A flexible bellows leads a diesel's exhaust up to the silencer, which lies in an opening of the roof under a hood. This part ends the silencer's inlet stub and takes the bellows.

- Stub: steel tube, 127 mm outside, 2 mm wall. Its end is level with the sealing face.
- Bellows flange: 215 mm across, 12 mm thick, with four clearance holes for M12 on a 180 mm circle.
- A 2 mm gasket of 215 mm lies between.
- The screws are M12 x 30 and are tightened from the bellows' side, with nobody to hold a nut behind.
- The silencer's blanket begins 97 mm behind the sealing face.
- Gas at 480 °C and at most 8 kPa above the outside air.
- The joint must come apart again to change the bellows.
- Quantity: 400 a year.

The screws can only be turned from one side, so the four holes are tapped M12 and no nuts are needed.

That thread sets the thickness. The bellows' flange and the gasket take up 14 mm, and a 30 mm screw has 16 mm left. A 12 mm plate gives it a full diameter of thread. Pressure asks for far less: 8 kPa over the whole 215 mm face is only 290 N.

The outside matches the bellows at 215 mm and leaves 11.5 mm of metal beyond each hole. The stub passes right through the bore to the sealing face and is welded from behind. The bore is 128.5 mm, because one of 127 mm like the tube would leave no room: a tube 1% over size measures 128.3 mm and wouldn't go in. The weld closes the gap.

I cut the ring from mild steel plate by laser and tap it. A turned or forged flange would add nothing at this pressure. Heat-resistant paint follows the welding, with the threads masked. The screws go in with high-temperature anti-seize paste; dry, they can seize in the hot threads and shear off when the bellows is changed.

The part in OpenSCAD (millimetres):

```openscad
// Silencer flange.

$fn = 192;

PIPE_D = 127;
BORE_D = PIPE_D + 1.5;  // lets in a tube 1% over size
FLANGE_D = 215;
FLANGE_CIRCLE = 180;
FLANGE_T = 12;
BOLT_HOLE_D = 12;

// A washer, ring or straight length of tube.
module make_sleeve(inside, outside, length) {
    linear_extrude(length)
        difference() {
            circle(d = outside);
            circle(d = inside);
        }
}

module flange() {
    eps = 0.01;
    translate([0, 0, -FLANGE_T])
        difference() {
            make_sleeve(BORE_D, FLANGE_D, FLANGE_T);
            for (n = [0:3])
                rotate([0, 0, 45 + 90 * n])
                    translate([FLANGE_CIRCLE / 2, 0, -eps])
                        cylinder(d = BOLT_HOLE_D, h = FLANGE_T + 2 * eps);
        }
}

flange();
```
